- Front housing of a robot's touchscreen head, which leans back 15°.
- Datum: middle of the face; x across, y up the face, depth backward.
- Glass: 173 x 274 x 2 mm, corner radius 35.5 mm, flush with the front. The display bonded behind it is 143 x 229 x 5 mm.
- Rear shell: meets the frame 58 mm deep. Four tapping screws, 2.9 x 9.5, come from behind at x ±79, y 100 and -30; their seats lie 64 mm deep.
- Speaker grilles on both sides, y 44, 31 mm deep, each with a locating rim of 61.4 x 18.4 mm.
- In the top, 36 mm behind its front edge: six microphones at x ±16, ±28 and ±40, and an 11.9 mm camera window in the middle.
- Fingers press the glass with up to 50 N. Wiped daily.
- 3,000 a year.

A deep frame with a fine front edge suits injection moulding, and PC-ABS takes the daily handling. It measures 178 x 279 mm at the face, with 2.5 mm walls and 1° of draft on the sides. The top runs level when the head leans.

The glass lies in a 2 mm recess on a 2.5 mm wall. A 145 x 231 mm opening passes the display and leaves 14 mm of support at the sides and about 10 mm at the corners for the 50 N.

Four long bosses reach back to the rear shell's seats. They are cored from the front, where the glass hides the holes. That avoids thick plastic and leaves 11 mm at the rear for the screws.

Slides in the mould form the 62 x 19 mm speaker openings. The six 1.5 mm microphone holes and the 12 mm camera hole run across the pull and are drilled afterwards, as is a 2 mm pinhole in the left wall.

The model, in build123d:

```python
"""Head frame."""

import math
from build123d import *

SIDES = (1, -1)  # the robot's left (+x) and right
WALL = 2.5  # moulded covers
CORNER_R = WALL / 2  # inside corners between moulded walls
DRAFT = 1
PILOT = 2.3  # for thread-forming screws of 2.9


def grid(dx, dy, x=0, y=0):
    return [(x + i * dx / 2, y + j * dy / 2) for i in SIDES for j in SIDES]


HEAD_LEAN = 15
HEAD_W = 178
HEAD_H = 279
HEAD_R = 38
FRAME_D = 58
GLASS_T, GLASS_RIM = 2, 2
EAR_L = 68
EAR_W = 25
EAR_V = 44
EAR_D = 31
MIC_HOLE = 1.5
PINHOLE_D, PINHOLE_V = 2, -50  # low on the left side wall, in line with the grille
MICS = [(x, 0) for x in (-40, -28, -16, 16, 28, 40)]
HEAD_SCREWS = grid(158, 130, 0, 35)
LCD = (143, 229, 5)  # 10.1 inch panel
LENS_D = 12
CROWN = Pos(0, HEAD_H / 2, 0) * Rot(HEAD_LEAN - 90, 0, 0) * Pos(0, 36, 0)  # on the level top of the head, in its frame


def tan(angle):
    return math.tan(math.radians(angle))


def outline(*corners):
    """A polygon; a third number rounds that corner."""
    with BuildSketch() as sketch:
        Polygon(*[c[:2] for c in corners], align=None)
        for c in corners:
            if len(c) > 2:
                fillet(sketch.vertices().sort_by_distance((c[0], c[1], 0))[0], c[2])
    return sketch.sketch


def rounded(w, h, r, x=0, y=0):
    with BuildSketch() as sketch:
        with Locations((x, y)):
            RectangleRounded(w, h, r)
    return sketch.sketch


def pill(length, width, rotation=0):
    with BuildSketch() as sketch:
        SlotOverall(length, width, rotation=rotation)
    return sketch.sketch


def prism(sketch, axis, start, end):
    """A sketch in (y, z), (x, z) or (x, y), drawn out along the third axis."""
    plane, direction = {"x": (Plane.YZ.offset(start), (1, 0, 0)), "y": (Plane.XZ.offset(-start), (0, 1, 0)), "z": (Plane.XY.offset(start), (0, 0, 1))}[axis]
    with BuildPart() as part:
        extrude(plane * sketch, amount=end - start, dir=direction)
    return part.part


def blend(*sections):
    """A ruled loft through placed sketches."""
    with BuildPart() as part:
        loft([s.face() for s in sections], ruled=True)
    return part.part


def turned(*corners):
    """A solid of revolution about z from (radius, z) corners."""
    with BuildPart() as part:
        revolve(Plane.XZ * outline(*corners), Axis.Z)
    return part.part


def peg(d, start, end, draft=DRAFT):
    """A drafted round along z: d across at start, growing toward end."""
    return turned((0, start), (d / 2, start), (d / 2 + abs(end - start) * tan(draft), end), (0, end))


def holes(places, d, depth=None):
    """Drills the piece in hand along z of each place: right through, or so deep to both sides."""
    with Locations(*places):
        Cylinder(d / 2, 2 * (depth or 400), mode=Mode.SUBTRACT)


def head_section(depth, inset):
    """Across the head at a depth behind its face. Its top runs level."""
    grow, rise = min(depth, FRAME_D) * tan(DRAFT) - inset, min(depth, FRAME_D) * (tan(HEAD_LEAN) - tan(DRAFT))
    return Pos(0, rise / 2, -depth) * rounded(HEAD_W + 2 * grow, HEAD_H + 2 * grow + rise, HEAD_R + grow)


def ear(side):
    """On the head's side wall, x up the head."""
    return Pos(side * (HEAD_W / 2 + EAR_D * tan(DRAFT)), EAR_V, -EAR_D) * Rot(0, side * (90 - DRAFT), 0) * Rot(0, 0, 90)


def ear_opening(side):
    return ear(side) * blend(*[Pos(0, 0, z) * pill(EAR_L - 6 + z * 0.07, EAR_W - 6 + z * 0.07) for z in (-WALL, 60)])


PINHOLE = ear(1) * Pos(PINHOLE_V - EAR_V, 0)


def frame_body(inset, front, rear):
    return blend(head_section(front, inset), head_section(rear, inset))


drilled = True

ledge = GLASS_T + WALL
with BuildPart() as frame:
    add(frame_body(0, 0, FRAME_D))
    chamfer(frame.edges().group_by(Axis.Z)[-1], 0.8)
    with BuildPart(mode=Mode.SUBTRACT) as hollow:
        add(frame_body(WALL, ledge, FRAME_D))
        fillet(hollow.edges().group_by(Axis.Z)[-1], CORNER_R)
    add(prism(rounded(HEAD_W - 2 * GLASS_RIM, HEAD_H - 2 * GLASS_RIM, HEAD_R - GLASS_RIM), "z", -GLASS_T, 1), mode=Mode.SUBTRACT)
    add(prism(rounded(LCD[0] + 2, LCD[1] + 2, 2), "z", -10, 1), mode=Mode.SUBTRACT)
    with Locations(*HEAD_SCREWS):
        add(peg(7.6, -FRAME_D - 6, 1 - ledge))
        add(peg(4.2, 5 - FRAME_D, 0), mode=Mode.SUBTRACT)
    holes(HEAD_SCREWS, PILOT)
    for side in SIDES:
        add(ear_opening(side), mode=Mode.SUBTRACT)
    if drilled:
        holes([CROWN * Pos(x, y) for x, y in MICS], MIC_HOLE, 5)
        holes([CROWN], LENS_D, 5)
        holes([PINHOLE], PINHOLE_D, WALL + 0.5)

result = frame.part
```
